In an underwater vehicle's electronics bottle, a metal tray, about 4 kg with its equipment, is bolted to one cap and sticks out 240 mm from it. Its far end needs a prop.

- The bottle's bore is 148 mm. O-rings seal in it near both ends, so a scratch there means a leak.
- The tube is drawn off over the tray at each service.
- The tray's end is 104 mm wide and 25 thick, centred on the bore's axis, and can be drilled and tapped.
- The prop may take up to 10 mm of length.
- Dry air inside, warmed by the equipment. The tray may reach 70 °C, at which the vehicle stops its thrusters and pump.

One per bottle, 240 a year.

What touches the sealing bore must be softer than anodised aluminium, so the prop is HDPE. It is a disc, because a disc centres the tray however the tube is turned while it slides on.

At 147 mm across it has 0.5 mm of room all round in the 148 mm bore: enough to slide while cool, and little enough to keep the tray centred. HDPE grows by about 0.18 mm per metre and kelvin, so from 20 to 70 °C the disc gains 147 x 50 x 0.00018 = 1.3 mm across, more than the 1 mm it has, and grips the bore. The tray must therefore cool to 40 °C before the tube is drawn off: the disc is then only 0.5 mm larger, and slides with about 0.2 mm all round. The load is only about half of 4 kg, or 20 N, so 6 mm of thickness is ample.

Two M4 screws, 70 mm apart on the tray's centre line, hold it to the end face. Two 36 mm holes stand above and below the tray. The whole piece is a flat outline with round holes, routed from sheet in one set-up.

The model, in FreeCAD:

```python
"""Tray guide. It props the tray's free end, and keeps metal off the bore in which the O-rings seal."""

import FreeCAD as App
import Part
from FreeCAD import Vector

CLEAR = {3: 3.4, 4: 4.5, 5: 5.5, 6: 6.6, 8: 9, 14: 15}
BOTTLE_BORE = 148
TRAY_GUIDE_T = 6
TRAY_GUIDE_SCREWS = [Vector(k * 35, 0, TRAY_GUIDE_T) for k in (-1, 1)]


def drill(shape, places, d, depth):
    return shape.cut([Part.makeCylinder(d / 2, depth, p, Vector(0, 0, -1)) for p in places])


p = Part.makeCylinder(BOTTLE_BORE / 2 - 0.5, TRAY_GUIDE_T)
p = drill(p, [Vector(0, k * 42, TRAY_GUIDE_T) for k in (-1, 1)], 36, TRAY_GUIDE_T)
p = drill(p, TRAY_GUIDE_SCREWS, CLEAR[4], TRAY_GUIDE_T)

result = p
Part.show(result)
```
